The six slats of a dished shower seat should bend together when someone sits on one of them. Design the member that links them, two per seat and 4,000 a year.

It runs through 8.3 mm holes in the teak slats, 52 mm wide each, and ends in blind 8.3 mm holes in the seat's two outer boards. All the holes lie on one arc of 3,814 mm radius, curving upwards at both ends. Along that arc the floors of the two blind holes are 424.1 mm apart. Slats are slid on from either end by hand, with epoxy in the holes. Water and soap reach the open lengths between the slats every day, and no rust may stain the wood. It can't be replaced once the seat is glued.

It can never be replaced, so corrosion decides the material: 316 stainless steel, passivated after forming. Plain or zinc-plated steel would stain the teak in time.

An 8 mm bar leaves 0.15 mm all round in the holes, enough for a film of epoxy and for sliding the slats on by hand. A straight bar would not do. Over this length the arc rises 5.9 mm, far more than the play in the holes. The bar is therefore rolled to the 3,814 mm radius.

It is 423.5 mm long on the arc, which leaves 0.3 mm at each end, so the bar can't hold the outer boards off their places. Both ends have a 0.5 mm chamfer to enter the holes without scraping them. It is cut from bright bar, so the surface needs no machining.

CAD program (FreeCAD, mm):

```python
"""Rod. Bent to the dish, from its left end at the origin."""

from math import degrees

import FreeCAD as App
import Part
from FreeCAD import Vector

DISH_R = 3800
SLATS = 6
SLAT_W = 52
GAP = 11.5
ROD_D = 8
ROD_DROP = 14
ROD_SOCKET = 15
ROD_END_PLAY = 0.3
ROD_CHAMFER = 0.5
PITCH = SLAT_W + GAP
SIDE_AT = (SLATS + 1) / 2 * PITCH
ROD_R = DISH_R + ROD_DROP
ROD_ANGLE = 2 * degrees(SIDE_AT / DISH_R - (SLAT_W / 2 - ROD_SOCKET + ROD_END_PLAY) / ROD_R)

section = Part.Face(Part.Wire(Part.makeCircle(ROD_D / 2, Vector(0, 0, 0), Vector(1, 0, 0))))
rod = section.revolve(Vector(0, 0, ROD_R), Vector(0, -1, 0), ROD_ANGLE)
end_edges = [e for f in rod.Faces if isinstance(f.Surface, Part.Plane) for e in f.Edges]
rod = rod.makeChamfer(ROD_CHAMFER, end_edges)

result = rod
Part.show(result)
```
